Three of these carry the load in the first gear stage of a small elbow drive; that makes 300 a year.

Each meshes with a steel sun of 18 teeth and a fixed steel ring of 60, module 0.4, 20 degree pressure angle. It turns on a plain steel pin, 2.5 mm in diameter, 7.8 mm from the sun's axis. The carrier's face and the motor cap's face stand 4.1 mm apart, and the gear runs between them.

The motor gives the sun 46 mN m at most. At full speed the gear turns on its pin at about 5,000 rpm, in bursts of a second or two. The space is greased and closed for life. Keep it quiet: the drive sits on somebody's arm.

The teeth follow from the neighbours: (60 − 18) / 2 = 21. That makes the gear 9.2 mm over the tips.

Loads are small. At the sun's 3.6 mm pitch radius, 46 mN m is 12.8 N, or 4.3 N for each planet. The pin carries twice that, 8.6 N, which over 2.5 × 3.5 mm is 1 MPa. The gear can therefore be its own bearing, with no needle rollers or bush. Phosphor bronze suits that: it runs well on a steel pin and against steel teeth.

It is turned, reamed to 2.55 mm for 0.05 mm of running play, and hobbed. The teeth are 0.04 mm thinner than nominal for backlash. At 3.5 mm wide, the gear has 0.3 mm to the face on each side when centred. One end of the bore is countersunk.

The part in FreeCAD (millimetres):

```python
"""Planet gear."""

import math
import FreeCAD as App
import Part
from FreeCAD import Vector

MODULE = 0.4
PLANET_TEETH = 21
BACKLASH = 0.04
GEAR_W = 3.5
PLANET_PIN_D = 2.5


def polar(r, angle):
    return Vector(r * math.cos(math.radians(angle)), r * math.sin(math.radians(angle)), 0)


def countersink(d, z):
    return Part.makeCone(0, d / 2, d / 2, Vector(0, 0, z - d / 2))


def tooth_flanks(teeth, tip, root, thicker):
    """One flank of a spur gear's tooth as points (radius, angle from the tooth's middle), from root to tip."""
    pitch = MODULE * teeth / 2
    base = pitch * math.cos(math.radians(20))
    involute = lambda r: math.sqrt(r * r / base / base - 1) - math.acos(base / r)
    start = max(base, root)
    half = (math.pi * MODULE / 2 + thicker) / 2 / pitch + involute(pitch)
    flank = [(r, math.degrees(half - involute(r))) for r in (start + (tip - start) * k / 3 for k in range(4))]
    return [(root, flank[0][1])] * (root < base) + flank


def gear_points(teeth, tip, root, thicker):
    flank = tooth_flanks(teeth, tip, root, thicker)
    return [polar(r, 360 / teeth * k + a) for k in range(teeth) for r, a in [*((r, -a) for r, a in flank), *flank[::-1]]]


def spur_outline(teeth):
    return gear_points(teeth, MODULE * (teeth / 2 + 1), MODULE * (teeth / 2 - 1.25), -BACKLASH)


PLANET_BORE = PLANET_PIN_D + 0.05
teeth = PLANET_TEETH
hole = PLANET_BORE

points = spur_outline(teeth)
outline = Part.makePolygon(points + points[:1])
part = Part.Face(outline).extrude(Vector(0, 0, GEAR_W))
part = part.cut(Part.makeCylinder(hole / 2, GEAR_W))
part = part.cut(countersink(hole + 0.5, GEAR_W))

result = part
Part.show(result)
```
